Inside the tank of a wash cabinet, a cross beam 40 wide carries the front ends of two rails. Under each rail, 430 from the centreline, a leg must take the load down to the tank floor. That makes 80 legs a year.

The beam's underside is 520 above the workshop floor. The leg stands on a pad 100 square, already welded to the tank floor. Under the leg's centre the pad's top is 131.6 high, and it rises 0.8° toward the back. About 470 up, the leg passes through a sheet that slopes at 17°, by an opening 43 along the slope and 42 across.

The worst roller load is 3.2 kN at the rail's front end, 72 ahead of the leg, and the next support is 720 behind it. So the leg sees 3.2 × 792 / 720 = 3.5 kN, straight down. It stands in alkaline detergent at 60 °C.

Strength hardly matters here. A 40 × 40 × 2 square tube has about 300 mm² of steel, so 3.5 kN gives 12 MPa, and at this length buckling is far off. The section follows from the neighbours: 40 matches the beam's width, and it still passes the opening in the sloping sheet.

The tube is stainless 304, because its lower part stands in hot detergent. It is sawn square at both ends and welded to beam and pad. Welding all round also closes the tube, so that no detergent collects inside.

The length is 388.1. It is taken from the beam down to the highest point of the pad under the leg, at the rear edge. At the front edge the 0.8° slope leaves 40 × tan 0.8° = 0.6 mm, which the weld fills. That saves a bevelled cut, and the leg can't be put in the wrong way round.

CAD program (FreeCAD, mm):

```python
"""Front beam leg. Its foot is z = 0, which lies 131.9 above the workshop floor; the heights below count from that floor."""

import math
import FreeCAD as App
import Part
from FreeCAD import Vector

LENGTH = 1930
TANK = 2
RIB = 25
FRONT_X = RIB
BACK_X = LENGTH - RIB
TANK_X = (FRONT_X + TANK, BACK_X - TANK)
FLOOR_Z, FLOOR_FALL = 124, 0.8  # underside at the front, degrees
BEAM_X, BEAM_Z = (140, 860, 1665), 580
BEAM_H = 60
LEG_PAD_T = 4
TUBE = 40


def rounded_bar(w, h, r, length):
    """Solid bar along z from 0, with its long edges rounded."""
    bar = Part.makeBox(w, h, length, Vector(-w / 2, -h / 2, 0))
    return bar.makeFillet(r, [e for e in bar.Edges if e.BoundBox.ZLength > length / 2])


def box_tube(w, h, wall, length):
    """Hollow section along z from 0, w along x."""
    outer = rounded_bar(w, h, 1.5 * wall, length)
    inner = rounded_bar(w - 2 * wall, h - 2 * wall, 0.5 * wall, length)
    return outer.cut(inner)


def floor_z(x, over=0):
    """The height of the tank's floor, or of a pad so thick on it."""
    fall = math.radians(FLOOR_FALL)
    return FLOOR_Z + (x - TANK_X[0]) * math.tan(fall) + (TANK + over) / math.cos(fall)


x = BEAM_X[0]

result = box_tube(TUBE, TUBE, 2, BEAM_Z - BEAM_H - floor_z(x + TUBE / 2, LEG_PAD_T))
Part.show(result)
```
